Design the front plate of a slider's guide. The slider, a flat bar moved by a knob, blocks one of two breaker handles.

Origin: the cabinet's centre line, at the slider's mid-height. Four M5 studs stand at ±11 across and ±22 up. Spacers hold you just in front of the bar, 26 high. The bar's middle travels from 6.5 to 28.5 left of the origin.

The knob's neck is 6 in diameter and 2.4 long, from the bar to a 7.9 mm shoulder in front of you. It must stop at 11 to each side. A 14 mm shim slides on your front under a 25 N spring, which draws the bar against your back.

The bar has 0.35 play above and below between the spacers. They, not the knob, must take a blocked handle's 100 N. Handles limit you to 69 left and 34 right. Indoors; 1,000 a year.

The cover keeps the bar in, stops the knob and gives the spring a face to press on. A flat plate does all three: 2 mm DC01, laser cut, tumbled and powder coated.

The slot is 28 long, so a 6 mm neck travels 22 and stops at its ends. It is 7 high, which leaves 0.5 above and below the neck. The bar has only 0.35, so it meets a spacer before the neck meets the slot. The 5.5 mm stud holes allow a shift of 0.25, more than that difference, so the cover is set to a gauge before the nuts are tightened.

With 0.08 of coat on each face the plate is 2.16 thick, and the knob's shoulder stays 0.24 clear.

It measures 58 x 62 and reaches 38.5 left but only 19.5 right, because the bar's middle always lies to the left. The nearer handle is 14.5 away.

The model, in OpenSCAD:

```openscad
// Guide cover. The ends of its slot stop the knob.

$fn = 96;

guide = [58, 62];
guide_x = -9.5;
guide_thick = 2;
guide_corner = 5;
guide_stud_pitch = [22, 44];
slider_travel = 22;
knob_slot = 7;
knob_neck_d = 6;
stud_clear_d = 5.5;
eps = 0.01;

module rounded_rectangle(size, r) {
    offset(r = r)
        square([size[0] - 2 * r, size[1] - 2 * r], center = true);
}

// Slot along x, length measured over its round ends
module slot_overall(length, width) {
    hull()
        for (side = [-1, 1])
            translate([side * (length - width) / 2, 0])
                circle(d = width);
}

module guide_plate() {
    linear_extrude(height = guide_thick)
        difference() {
            translate([guide_x, 0])
                rounded_rectangle(guide, guide_corner);
            for (x = [-1, 1], y = [-1, 1])
                translate([x * guide_stud_pitch[0] / 2, y * guide_stud_pitch[1] / 2])
                    circle(d = stud_clear_d);
        }
}

module cover() {
    difference() {
        guide_plate();
        translate([0, 0, -eps])
            linear_extrude(height = guide_thick + 2 * eps)
                slot_overall(slider_travel + knob_neck_d, knob_slot);
    }
}

cover();
```
